- Carries one motor, one leg and the radio antennas of a quadcopter. Distances are radii from the aircraft's axis.
- Two clamps, 10 mm long, at 70 and 109 grip a 20 mm square section; a 3 mm dowel enters from below at each. The power board's corner reaches 47.
- Motor seat: a 17.6 mm square spigot, 24 long, shoulder at 312; a vertical 3 mm pin crosses it at 300.
- Leg below: vertical M3 bolts at 183 and 225. Radio housing below: M3 at 153.5. These bolts run in 6 mm metal sleeves.
- Three motor leads enter one side at 89, in a 12 mm grommet, and run to the motor. Aerial leads leave the top at 83 and a receiver lead enters below at 143, in 10 mm grommets. A 4 mm antenna crimp enters below at 169.
- Motor thrust 24.5 N at 350; hard landing 150 N up at 362.
- Outdoors, 100 a year.

The landing sets the strength: 150 N x 248 mm gives 37 N m at the outer clamp's face. A 20 x 20 x 1 mm tube of 6061-T6 takes that at about 85 MPa. It is sawn to 257 mm, from radius 55 to 312, then drilled and anodised. Its 18 mm bore leaves 0.2 mm of glue on each side of the spigot.

The weakest place is the 10 mm receiver hole in the underside. There the moment is 33 N m and the section modulus falls to about 285 mm³, so the stress is about 115 MPa against a yield of 240.

Each bolt has a 6.1 mm hole below and a 3.4 mm hole above. The sleeve goes in from below and stops on the upper wall, so tightening doesn't crush the tube.

The inner dowel hole is 3.1 mm and sets the arm's position. The outer one is 3.4 mm, so spacing errors don't jam it.

CAD program (FreeCAD, mm):

```python
"""Antenna arm."""

import FreeCAD as App
import Part
from FreeCAD import Vector

M3_CLEAR = 3.4
ARM, ARM_WALL, ARM_CORNER = 20, 1, 2
ARM_ROOT = 55
ARM_END = 312
CLAMP_RS = (70, 109)
PIN_D = 3
PIN_HOLE = 3.1
LEAD_R = 89  # where the phase leads enter the arm's side
AERIAL_LEAD_R = 83  # where the radio leads leave the antenna arm's top
LEG_R, LEG_BOLTS = 204, 42
CRUSH_HOLE = 6.1
SEAT_SPIGOT = 24
SEAT_PIN_R = ARM_END - SEAT_SPIGOT / 2
BIG_GROMMET, SMALL_GROMMET = (12, 8, 16, 2), (10, 7, 13, 1.5)  # hole, bore, flange, its thickness
SADDLE_SCREW_R = 153.5
RECEIVER_R = 143
WHIP_R = 169
SMA_CRIMP = (4, 6)
LEG_HOLES = [(side * LEG_BOLTS / 2, 0) for side in (-1, 1)]


def sleeved_bolt(r):
    return [((r, 0, ARM / 2), (0, 0, -1), M3_CLEAR, 1), ((r, 0, -ARM / 2), (0, 0, 1), CRUSH_HOLE, 1)]


ARM_HOLES = [hole for x, _ in LEG_HOLES for hole in sleeved_bolt(LEG_R + x)] + [((r, 0, -ARM / 2), (0, 0, 1), d, 1) for r, d in zip(CLAMP_RS, (PIN_HOLE, M3_CLEAR))] + [
    ((LEAD_R, ARM / 2, 0), (0, -1, 0), BIG_GROMMET[0], 1), ((SEAT_PIN_R, 0, ARM / 2), (0, 0, -1), PIN_D, 2)]
ANTENNA_ARM_HOLES = ARM_HOLES + sleeved_bolt(SADDLE_SCREW_R) + [
    ((AERIAL_LEAD_R, 0, ARM / 2), (0, 0, -1), SMALL_GROMMET[0], 1), ((RECEIVER_R, 0, -ARM / 2), (0, 0, 1), SMALL_GROMMET[0], 1), ((WHIP_R, 0, -ARM / 2), (0, 0, 1), SMA_CRIMP[0] + 2, 1)]
holes = ANTENNA_ARM_HOLES


def rounded_bar(size, corner):
    bar = Part.makeBox(ARM_END - ARM_ROOT, size, size, Vector(ARM_ROOT, -size / 2, -size / 2))
    return bar.makeFillet(corner, [e for e in bar.Edges if e.BoundBox.XLength > size])


tube = rounded_bar(ARM, ARM_CORNER).cut(rounded_bar(ARM - 2 * ARM_WALL, ARM_CORNER - ARM_WALL))
for at, way, d, walls in holes:
    tube = tube.cut(Part.makeCylinder(d / 2, walls * ARM / 2, Vector(*at), Vector(*way)))

result = tube
Part.show(result)
```
